Each end of a pool cleaner's handle pivots on a 6 mm steel pin that can be moved along a slot and locked in two places. This piece guides the pin in the slot and gives the lock something to hold. Datum: the pin's axis and the bracket's outer face.

- The slot is 7.2 mm high and 94 mm long, in a 2.4 mm wall whose face curves gently at 167 mm radius.
- The handle's hub, 24 mm across, turns 3 mm outside that face.
- The lock's tooth comes up from below. It is 6 mm wide and stands 4.5 mm above the lock's top, and its tip stops 10 mm below the pin's axis. Pressed, it drops by 6 mm.
- The pin pulls upward with 75 N when the machine is lifted.
- It slides by hand, wet and unlubricated, in chlorinated water.
- Yearly need: 40,000.

Acetal slides well when wet, and moulding gives all the features in one shot. Chlorine slowly attacks acetal, the homopolymer sooner than the copolymer, so the shoe is to be moulded in copolymer.

The body is a 24 mm disc, 2.8 mm thick, which fills the space between bracket and hub and matches the hub's size. A tongue on its back, 16 mm long and 6.9 mm high, runs in the slot with 0.3 mm of play and keeps the shoe from turning. Above the pin the tongue would be only 0.35 mm thick, so a 3 mm gap there splits it in two. The two flats left bear 75 N on about 18 mm², or 4 MPa.

Below, the disc widens into an 18 mm fork. Its 6.4 mm mouth takes the 6 mm tooth and leaves prongs of 5.8 mm on either side. The mouth ends 0.3 mm above the tooth's tip, so the tooth can rise fully. A drop of 6 mm takes it clear of the prongs.

The model, in build123d:

```python
"""Pivot shoe. Its tongue runs in the bracket's slot; its fork takes a tooth of the lock. z points outward."""

from math import radians, tan
from build123d import *

lean = 1
pivot_z = 186.5
hub_r = 12
pin_d = 6
shoe_t, tongue_l = 2.8, 16
slot_h = 7.2
window_z = 172
catch_w, catch_h, heel_w = 6, 4.5, 18


def level(z):
    return Plane.XY.offset(z)


def peg(d, length, draft=lean):
    """A drafted pin or hole that stands on z = 0 with diameter d. A negative length hangs down, a negative draft widens."""
    cone = Solid.make_cone(d / 2, d / 2 - abs(length) * tan(radians(draft)), abs(length)) if draft else Solid.make_cylinder(d / 2, abs(length))
    return cone if length > 0 else Rot(180, 0, 0) * cone


def pad(size, r, length, draft=lean):
    """The same with a rounded oblong for its foot."""
    less = abs(length) * tan(radians(draft))
    with BuildPart() as block:
        for z, inset in ((0, 0), (length, less)):
            with BuildSketch(level(z)):
                if r:
                    RectangleRounded(size[0] - 2 * inset, size[1] - 2 * inset, max(r - inset, 0.2))
                else:
                    Rectangle(size[0] - 2 * inset, size[1] - 2 * inset)
        loft(ruled=True)
    return block.part


def put(shape, on, *points, mode=Mode.ADD):
    """Adds the shape to the piece that is being built, at each point of a plane."""
    add([on.location * Pos(*p) * shape for p in points or [(0, 0)]], mode=mode)


def cut(shape, on, *points):
    put(shape, on, *points, mode=Mode.SUBTRACT)


with BuildPart() as shoe:
    add(peg(2 * hub_r, shoe_t))
    put(pad((heel_w, 8), 0, shoe_t, 0), Plane.XY, (0, window_z + 4.4 - pivot_z))  # the fork
    cut(pad((catch_w + 0.4, 2 * catch_h + 0.6), 0, shoe_t, 0), Plane.XY, (0, window_z - pivot_z))
    add(pad((tongue_l, slot_h - 0.3), 2.5, -2.2, 0))
    cut(peg(pin_d + 0.2, 10, 0), level(-4))
    cut(pad((3, slot_h), 0, -3, 0), level(0))

result = shoe.part
```
